On the left of a toy quadcopter's car-like nose, a tinted cover closes the headlamp opening and lets a 3 mm white lamp shine through. From a datum on the canopy's base plane, midway between the rotors (nose to −y), the opening is a vertical-sided oval of 13.6 × 4.6 mm, centred at (18.8, −39.6), with its long axis 63° from x, and it cuts a 1.1 mm wall that falls steeply outwards, from about 6 mm high at x 16 to 2 mm at x 20. On the outer side the oval overshoots this wall, so for about 10 mm the opening has no lower border but the deck on which the canopy stands. The lamp points up at (18.5, −39) with its tip 0.1 mm below the base plane; 50,000 covers a year must go in from inside and never fall out.

Because it goes in from inside, I give the lens a rim that cannot pass the opening. The rim is 1 mm thick and reaches 1.6 mm past the oval, narrowing to 1.5 mm at its top, wherever the skin leaves room for it above the base plane. It follows the canopy's inner face with 0.05 mm left for cement. If the glue lets go, the rim still holds the lens back along its upper side. Its lower edge has no skin to catch on, so it must be tried whether an unglued lens can be tipped out there.

The middle fills the oval with 0.15 mm of play at the base plane and stands 0.15 mm proud of the skin, so it catches the light as a lamp does. Vertical sides like the opening's would have no draft and would scuff on leaving the polished mould. So the sides of the middle and the rim narrow by at least 1° from the base plane up, which opens the play to 0.3 mm at most. A plain two-part mould then forms the lens.

Smoked polycarbonate from a polished mould passes the lamp's light and hides the wiring. The underside follows the outer curve, and nothing reaches below the base plane, so the lamp's tip stays clear.

CAD program (CadQuery, mm):

```python
"""Left lens."""

import math
import cadquery as cq

WALL = 1.1
LENS_DRAFT = 1.2  # on the ovals' half axes, which gives at least 1 deg all round
CANOPY_CLEAR = 20  # a height that clears the roof
CAR = [  # y, half width, height of the centre line, then x and z of the roof's edge, the belt and the shoulder
    (-50, 14, -0.4, 6, -0.6, 9.5, -1.4, 12, -2.6),
    (-47.5, 17, 2, 7.5, 1.8, 12, 1.2, 15.2, -0.8),
    (-44, 19.3, 4.1, 9.5, 3.8, 14.2, 3.8, 18.2, 0.6),
    (-40, 20.8, 5.5, 11.5, 5.1, 16.2, 6.1, 20.2, 1.9),
    (-36, 22.6, 6.5, 13.3, 6, 18.3, 7.4, 22.1, 3.3),
    (-31, 24.6, 7.5, 14.5, 6.9, 20.2, 8.1, 24, 5),
    (-24, 25.3, 8.5, 15.5, 7.8, 20.6, 8.3, 24.4, 6),
    (-14, 25.3, 9.3, 15.5, 8.8, 20.7, 8.3, 24.4, 6.2),
    (-7, 25.3, 12.3, 15.2, 11.7, 20.5, 8.3, 24.4, 6.3),
    (1, 25.3, 14.9, 15, 14.4, 20.5, 8.5, 24.4, 6.5),
    (9, 25.3, 15.3, 15, 14.8, 20.7, 8.8, 24.4, 7),
    (18, 25.3, 14.4, 14.8, 13.8, 20.7, 9, 24.4, 7.5),
    (27, 25.2, 12.2, 14.3, 11.5, 20.3, 9, 24.3, 7.5),
    (35, 23.2, 9.8, 13.5, 9.2, 18.5, 8.7, 22.4, 7.2),
    (42, 20, 8.8, 11.5, 8.4, 16, 7.9, 19.2, 6.3),
    (49, 16.5, 6.8, 9, 6.4, 13, 5.6, 15.6, 4),
]
SKIRT_Z = -7  # the lofts run on below the deck and are trimmed there
PANE_PLAY = 0.15
GLAZING_T = 1
CEMENT = 0.05
LAMP_AT, LAMP_ANGLE, LAMP_LENGTH, LAMP_WIDTH = (18.8, -39.6), 63, 13.6, 4.6
LAMP_FLANGE, LAMP_RISE = 1.6, 0.15


def evenly(rows, count):
    """Rows at even steps, on curves that pass through the given ones and never overshoot them."""
    at = [row[0] for row in rows]
    rates = [[(v - u) / (b[0] - a[0]) for u, v in zip(a, b)] for a, b in zip(rows, rows[1:])]
    slopes = [rates[0], *([2 * p * q / (p + q) if p * q > 0 else 0 for p, q in zip(a, b)] for a, b in zip(rates, rates[1:])), rates[-1]]
    out = []
    for i in range(count):
        s = at[0] + (at[-1] - at[0]) * i / (count - 1)
        k = min(sum(a <= s for a in at), len(rows) - 1) - 1
        h = at[k + 1] - at[k]
        t = (s - at[k]) / h
        out.append([(1 + 2 * t) * (1 - t) ** 2 * a + t * (1 - t) ** 2 * h * p + t * t * (3 - 2 * t) * b + t * t * (t - 1) * h * q
                    for a, b, p, q in zip(rows[k], rows[k + 1], slopes[k], slopes[k + 1])])
    return out


def arch(row):
    """Points of one section, from skirt to skirt, with its corners rounded."""
    y, width, height, *corners = row
    half = [*zip(corners[::2], corners[1::2]), (width, SKIRT_Z)]
    points = [cq.Vector(x, y, z) for x, z in [*((-x, z) for x, z in reversed(half)), (0, height), *half]]
    for cut in (0.2, 0.27):
        points = [points[0], *[a + (b - a) * t for a, b in zip(points, points[1:]) for t in (cut, 1 - cut)][1:-1], points[-1]]
    return points


def sculpted(rows, count, depth):
    """A solid lofted along Y through the rows, its surface lying depth under theirs."""
    grid = [arch(row) for row in evenly(rows, count)]
    middle = grid[count // 2]
    run = [0.0]
    for a, b in zip(middle, middle[1:]):
        run.append(run[-1] + (b - a).Length)
    sections = []
    for i, line in enumerate(grid):
        points = []
        for j, p in enumerate(line):
            if j == 0:
                over = (line[1] - p).normalized()
            elif j == len(line) - 1:
                over = (p - line[j - 1]).normalized()
            else:
                back, ahead = p - line[j - 1], line[j + 1] - p
                over = back.normalized() * (1 / back.Length) + ahead.normalized() * (1 / ahead.Length)
            along = grid[min(i + 1, count - 1)][j] - grid[max(i - 1, 0)][j]
            q = p - over.cross(along).normalized() * depth
            points.append(cq.Vector(q.x, p.y if i in (0, count - 1) else q.y, q.z))
        sections.append(cq.Wire.assembleEdges([
            cq.Edge.makeSpline(points, parameters=run),
            cq.Edge.makeLine(points[-1], points[0]),
        ]))
    return cq.Workplane(obj=cq.Solid.makeLoft(sections))


def car(depth):
    return sculpted(CAR, 34, depth)


def lamp_oval(grow):
    """The lamp's oval, full size at the deck and narrowing upward, so that the lens leaves its mould."""
    lean = CANOPY_CLEAR * math.tan(math.radians(LENS_DRAFT))
    length, width = LAMP_LENGTH / 2 + grow, LAMP_WIDTH / 2 + grow
    return (
        cq.Workplane("XY", origin=(*LAMP_AT, 0))
        .ellipse(length, width, rotation_angle=LAMP_ANGLE)
        .workplane(offset=CANOPY_CLEAR)
        .ellipse(length - lean, width - lean, rotation_angle=LAMP_ANGLE)
        .loft(ruled=True)
    )


GLAZING_DEPTH = WALL + CEMENT + GLAZING_T


def lens_skin():
    flange = car(WALL + CEMENT).intersect(lamp_oval(LAMP_FLANGE))
    pane = car(-LAMP_RISE).intersect(lamp_oval(-PANE_PLAY))
    return flange.union(pane)


def make_lens_left():
    return lens_skin().cut(car(GLAZING_DEPTH))


result = make_lens_left()
```
